Design the floor plate of a serving robot, 83 kg loaded; 200 a year. Positions are x/y in mm from midway between the drive wheels, x forward.

- Drive wheels 165 × 45 at 0/±143, with 80 mm brakes inboard to y 106 and axle ends to y 85. They rise and fall 10 mm through the plate's level.
- Front caster plates, 60 square, at 199/±140, also moving, on shoes that reach in to y 86.
- Rear casters: M6 on a 48 square at −199/±140.
- Pivot forks, 250 N upward each: 5 mm dowels at 110/±101 and 86/±101, M6 at 122 and 136. Toe within 0.1°. A bar below takes their bending.
- Plungers M16: 60/±101.
- Bulkheads, already spaced: M5 at y ±74, x −235, −165, ±103, −30, 45, 160, 225.
- M5: battery 1.5/±14, −245.5/±14.
- M4: servo drive 130/±49, 174/±49; buffers 155/±96; lidar 199/±50, 237/±50; covers ±103/±143, ±135/±163, 255/±35.
- Cliff sensors: 12 mm noses through the plate at 249/±108, M3 14 either side.
- Motor cables pass near the middle.
- Covers leave 537 × 355.

The plate must clear moving wheels and still set them straight. I take flat 3 mm S235, laser cut and powder coated. With the bar carrying the forks' bending across and the bulkheads stiffening it lengthwise, the plate needs no ribs of its own.

It measures 530 × 348 mm. The wheel openings start at y 117.5, 3 mm from the tyre, and step in to y 84 for the brakes and axle ends. The front caster openings run from x 163 to 236, leaving 6 and 7 mm beside the caster plates. A 74 × 112 mm window passes the motor cables.

Toe is the one close demand. For each fork a 5.02 mm hole fixes the place, and a slot 5.04 mm wide, 24 mm behind it, fixes the angle. They are milled in one set-up, after coating: some 0.08 mm of powder on each wall would shut the dowels out. The play, (0.02 + 0.04)/2 over 24 mm, allows 0.07°. The slot gives 0.5 mm each way lengthwise, so the dowel spacing need not match.

Bulkhead holes are 6.6 mm for M5, because the bulkheads arrive already spaced. Outline and openings are broken 0.3 mm for hands.

CAD program (build123d, mm):

```python
"""Chassis plate. X and Y as in the brief; Z is up from the floor, and the plate's underside lies at 99."""

from math import radians, tan
from build123d import *

PLATE_T = 3
EDGE_BREAK = 0.3  # on the cut edges of panels that a hand meets; brushed on the flat blank
CLEAR = {3: 3.4, 4: 4.5, 5: 5.5, 6: 6.6, 8: 8.4}
CLINCH = {3: (4.2, 6.3, 1.5), 4: (5.4, 7.9, 2), 5: (6.4, 8.7, 2), 6: (8.7, 11, 4)}  # hole, body, height
HALF_L, HALF_W, NOSE_HALF, FACET = 270, 179, 130, 19
SLOPE = tan(radians(FACET))
CORNER_X = HALF_L - (HALF_W - NOSE_HALF) * SLOPE
CHASSIS_Z = 99
SIDE_SCREW_Y = 163
SIDE_LOW_X = 135
NOSE_LOW_SCREW = (255, 35)
LIDAR_X = 218
BELLY_HALF = 91
BELLY_SCREW_X, GUARD_SCREW_Y = 103, 143
WHEEL_W = 45
WHEEL_Y = 143
CASTER_X = 199
CASTER_Y = 140
CASTER_PLATE = 60
CASTER_HOLES = 48
BRAKE_D = 80
BRAKE_Y = 106
PIVOT_X = 110
ARM_W = 30
ARM_Y = 101
CLAMP_W = BRAKE_Y - ARM_Y + ARM_W / 2
CLAMP_Y = BRAKE_Y - CLAMP_W / 2
FORK_SCREWS = (12, 26)
FORK_DOWELS = (-24, 0)
DOWEL_SLIP = 5.02
DOWEL_SLOT, DOWEL_PLAY = 5.04, 0.5  # each fork's rear dowel lies in a slot that points at the front one: width, and play each way
BUMP_LEVER = 45
PLUNGER_LEVER = 50
PLUNGER_D = 16
RAIL_Y = 74
RAIL_EDGE = 82
FOOT_SCREWS = (-235, -165, -30, 45, 160, 225)
BATTERY_X = -122
BATTERY_SIZE = (210, 116, 150)
PAD_FITTED = 3.5
STRAP_SCREW = (15, 14)
STRAP_X = BATTERY_SIZE[0] / 2 + PAD_FITTED
DRIVE_SCREW = (22, 49)
DRIVE_EARS_X = 152
POST_AT = (19, 50)
CLIFF_X, CLIFF_Y, CLIFF_SCREW, CLIFF_HOLE = 249, 108, 14, 14
SIDES = (1, -1)


def pair(x, y):
    return [(x, y), (x, -y)]


def four(x, y, about=(0, 0)):
    return [(about[0] + i * x, about[1] + j * y) for i in SIDES for j in SIDES]


def level(z):
    return Plane.XY.offset(z)


def outline(corners):
    """A polygon; a corner's third number is its radius."""
    with BuildSketch() as sketch:
        turning = sum(a[0] * b[1] - a[1] * b[0] for a, b in zip(corners, [*corners[1:], corners[0]]))
        Polygon(*[c[:2] for c in corners][::1 if turning > 0 else -1], align=None)
        for corner in corners:
            if len(corner) > 2:
                fillet(sketch.vertices().sort_by_distance((*corner[:2], 0))[0], corner[2])
    return sketch.sketch


def holes(plane, spots, d, depth=4):
    """Holes that reach depth to both sides of the plane."""
    with Locations(*[plane.location * Pos(*spot) for spot in spots]):
        Cylinder(d / 2, 2 * depth, mode=Mode.SUBTRACT)


def windows(plane, spots, length, width, radius, depth=4):
    with BuildSketch(plane) as sketch:
        with Locations(*spots):
            RectangleRounded(length, width, radius)
    extrude(sketch.sketch, depth, both=True, mode=Mode.SUBTRACT)


def slots(plane, spots, d, play, depth=4):
    """Holes that give a screw so much play each way along the plane's x."""
    with BuildSketch(plane) as sketch:
        with Locations(*spots):
            SlotCenterToCenter(2 * play, d)
    extrude(sketch.sketch, depth, both=True, mode=Mode.SUBTRACT)


def break_edges(panel):
    """Chamfers the outline and the windows of a sheet piece on both its sides; screw holes stay square."""
    owners = {}
    for face in panel.faces():
        for edge in face.edges():
            owners.setdefault(edge, []).append(face)
    smooth = {edge for edge, both in owners.items() if both[0].normal_at(edge @ 0.5).dot(both[-1].normal_at(edge @ 0.5)) > 0.999}
    sides = list(panel.faces().sort_by(SortBy.AREA)[-2:])
    for face in sides:  # each side runs on over its bends
        sides += [other for edge in face.edges() if edge in smooth for other in owners[edge] if other not in sides]
    chamfer([edge for face in sides for edge in face.edges() if edge not in smooth and not edge.is_closed], EDGE_BREAK)


def base_corners(inset=0):
    """The plan of the base, anticlockwise from the rear."""
    nose = (HALF_L - inset, NOSE_HALF - inset * tan(radians(FACET / 2)))
    side = (CORNER_X - inset * tan(radians(45 - FACET / 2)), HALF_W - inset)
    right = [(-nose[0], -nose[1]), (-side[0], -side[1]), (side[0], -side[1]), (nose[0], -nose[1])]
    return right + [(x, -y) for x, y in right[::-1]]


CASTER_BOLTS = [spot for centre in four(CASTER_X, CASTER_Y) for spot in four(CASTER_HOLES / 2, CASTER_HOLES / 2, centre)]
FORK_BOLTS, DOWELS = ([(PIVOT_X + x, s * ARM_Y) for s in SIDES for x in row] for row in (FORK_SCREWS, FORK_DOWELS))
REAR_DOWELS, FRONT_DOWELS = (pair(PIVOT_X + x, ARM_Y) for x in FORK_DOWELS)
BUMP_BOLTS, PLUNGERS = pair(PIVOT_X + BUMP_LEVER, CLAMP_Y), pair(PIVOT_X - PLUNGER_LEVER, ARM_Y)
STRAP_BOLTS = four(STRAP_X + STRAP_SCREW[0], STRAP_SCREW[1], (BATTERY_X, 0))
DRIVE_BOLTS = four(*DRIVE_SCREW, (DRIVE_EARS_X, 0))
CLIFF_BOLTS = [(CLIFF_X, s * CLIFF_Y + k * CLIFF_SCREW) for s in SIDES for k in SIDES]
GUARD_BOLTS, SKIRT_BOLTS = four(BELLY_SCREW_X, GUARD_SCREW_Y), four(SIDE_LOW_X, SIDE_SCREW_Y)
POSTS = four(*POST_AT, (LIDAR_X, 0))
FOOT_HOLES = (*FOOT_SCREWS, -BELLY_SCREW_X, BELLY_SCREW_X)
brushed = True
machined = True

bay, lane, wheel = BELLY_HALF - 1, RAIL_EDGE + 2, WHEEL_Y - WHEEL_W / 2 - 3
rear, front = -BRAKE_D / 2 - 7, BRAKE_D / 2 + 1
heel, toe = CASTER_X - CASTER_PLATE / 2 - 6, CASTER_X + CASTER_PLATE / 2 + 7
with BuildPart() as plate:
    extrude(level(CHASSIS_Z) * outline([(*c, 4) for c in base_corners(5)]), PLATE_T)
    drive_bay = [(-bay, HALF_W), (-bay, wheel, 3), (rear, wheel, 3), (rear, lane, 5), (front, lane, 5), (front, wheel, 3), (bay, wheel, 3), (bay, HALF_W)]
    caster_bay = [(heel, HALF_W), (heel, lane, 10), (toe, lane, 10), (toe, HALF_W)]
    for s in SIDES:
        for opening in (drive_bay, caster_bay):
            extrude(level(CHASSIS_Z) * outline([(c[0], s * c[1], *c[2:]) for c in opening]), PLATE_T, mode=Mode.SUBTRACT)
    face = level(CHASSIS_Z)
    windows(face, [(53, 0)], 74, 112, 10)  # motor cables
    if brushed:
        break_edges(plate)
    for size, spots in ((6, CASTER_BOLTS[8:]), (5, STRAP_BOLTS), (4, DRIVE_BOLTS + GUARD_BOLTS + SKIRT_BOLTS + BUMP_BOLTS), (3, CLIFF_BOLTS)):
        holes(face, spots, CLINCH[size][0])
    holes(face, [spot for x in FOOT_HOLES for spot in pair(x, RAIL_Y)], CLEAR[6])  # wide for M5: the bulkheads arrive already spaced
    holes(face, FORK_BOLTS, CLEAR[6])
    holes(face, PLUNGERS, PLUNGER_D + 0.2)
    if machined:  # the hole places a pivot fork, and the slot sets it straight
        holes(face, FRONT_DOWELS, DOWEL_SLIP)
        slots(face, REAR_DOWELS, DOWEL_SLOT, DOWEL_PLAY)
    holes(face, POSTS, CLEAR[4])
    holes(face, pair(*NOSE_LOW_SCREW), CLEAR[5])
    holes(face, pair(CLIFF_X, CLIFF_Y), CLIFF_HOLE)

result = plate.part
```
